- An encoder rides on the tail of a motor shaft. This piece stops its body from turning with the shaft.
- Encoder: 58 mm body, four M3 threads in its front face on a 42 mm circle at 45 degrees. A 14 mm hub turns at its middle.
- Motor: two bosses with M4 threads on a 102 mm circle, at 0 and 180 degrees, 13 mm across. Their height can be set to suit.
- Along the shaft, the encoder moves up to 0.85 mm from its nominal place, by heat and build error. Its bearings accept 5 N.
- In rotation the hold must be stiff and free of play, since any twist is a position error.
- The body must be adjustable by at least 5 degrees either way when it is set to zero.
- Room: a 145 mm circle; plugs begin 55 mm below the axis.
- 100 °C; 2,000 a year.

The piece must give along the shaft and not round it. A flat gimbal does both, laser cut from 0.5 spring strip with no bends.

Four leaves join the ring to a frame, and four more join the frame to two wings. All are 1.5 wide and about 28 long. One leaf bends at 12 x 190,000 x 0.0156 / 28³ = 1.6 N/mm. Four side by side give 6.5, and two such sets in series about 3.2. At 0.85 mm the encoder feels 2.7 N, and a leaf about 150 MPa.

The inner leaves run sideways above and below the axis, the outer ones upright beside it. Torque therefore pulls and pushes them along their length, where they are stiff.

The ring has a 30 bore and four 3.4 holes. Curved slots in the wings, 4.5 wide, let the encoder turn 7 degrees either way. The arm spans 116 and reaches 40.5 below the axis.

CAD program (OpenSCAD, mm):

```openscad
// Torque arm.

$fn = 96;

CLEAR_3 = 3.4;
CLEAR_4 = 4.5;
ARM_PCD = 102;
ENCODER_PCD = 42;
ARM_T = 0.5;
ARM_RING_D = 54;
ARM_BORE = 30;
ARM_FRAME = [80, 81];
ARM_FRAME_BORE = 59;
LEAF_W = 1.5;
LEAF_SLIT = 1.2;
LEAF_AT = 30.5;
LEAF_ROOT = 4;
LEAF_END = 32;
ARM_SPAN = 116;
WING_W = 24;
ARM_SWING = 7;

function polar(radius, angle) = radius * [cos(angle), sin(angle)];

// Points along an arc, both ends included.
function arc(centre, radius, from, to, steps = 24) =
    [for (k = [0:steps]) centre + polar(radius, from + (to - from) * k / steps)];

module arm_slots() {
    r = CLEAR_4 / 2;
    mid = ARM_PCD / 2;
    for (angle = [0, 180])
        rotate(angle)
            polygon(concat(
                arc([0, 0], mid + r, 1 - ARM_SWING, ARM_SWING - 1),
                arc(polar(mid, ARM_SWING), r, ARM_SWING, ARM_SWING + 180, 48),
                arc([0, 0], mid - r, ARM_SWING - 1, 1 - ARM_SWING),
                arc(polar(mid, -ARM_SWING), r, 180 - ARM_SWING, 360 - ARM_SWING, 48)
            ));
}

// Ring's tab, inner leaf, frame, outer leaf and wing, from the axis outward.
module arm_quarter() {
    post = ARM_FRAME[0] / 2;
    bar = ARM_FRAME[1] / 2;
    under = LEAF_AT - LEAF_W / 2;
    over = LEAF_AT + LEAF_W / 2;
    leaf = post + LEAF_SLIT;
    wing = leaf + LEAF_W + LEAF_SLIT;

    difference() {
        polygon(concat(
            [
                [0, over + LEAF_SLIT],
                [LEAF_END, over + LEAF_SLIT],
                [LEAF_END, under - LEAF_SLIT],
                [3 * LEAF_ROOT, under - LEAF_SLIT],
                [3 * LEAF_ROOT, 0],
                [post, 0],
                [post, over + LEAF_SLIT],
                [leaf, over + LEAF_SLIT],
                [leaf, 0],
                [ARM_SPAN / 2, 0]
            ],
            arc([ARM_SPAN / 2 - 3, WING_W / 2 - 3], 3, 0, 90),
            arc([wing + 1, WING_W / 2 - 1], 1, 90, 180),
            [
                [wing, LEAF_ROOT],
                [leaf + LEAF_W, LEAF_ROOT]
            ],
            arc([leaf + LEAF_W - 3, bar - 3], 3, 0, 90),
            [[0, bar]]
        ));
        circle(d = ARM_FRAME_BORE, $fn = 192);
    }
    polygon([
        [0, ARM_BORE / 2],
        [LEAF_ROOT, ARM_BORE / 2],
        [LEAF_ROOT, under],
        [LEAF_END, under],
        [LEAF_END, over],
        [0, over]
    ]);
}

module arm_half() {
    arm_quarter();
    mirror([1, 0]) arm_quarter();
}

linear_extrude(height = ARM_T)
    difference() {
        union() {
            arm_half();
            mirror([0, 1]) arm_half();
            circle(d = ARM_RING_D, $fn = 192);
        }
        circle(d = ARM_BORE, $fn = 192);
        for (angle = [45:90:315])
            translate(polar(ENCODER_PCD / 2, angle))
                circle(d = CLEAR_3);
        arm_slots();
    }
```
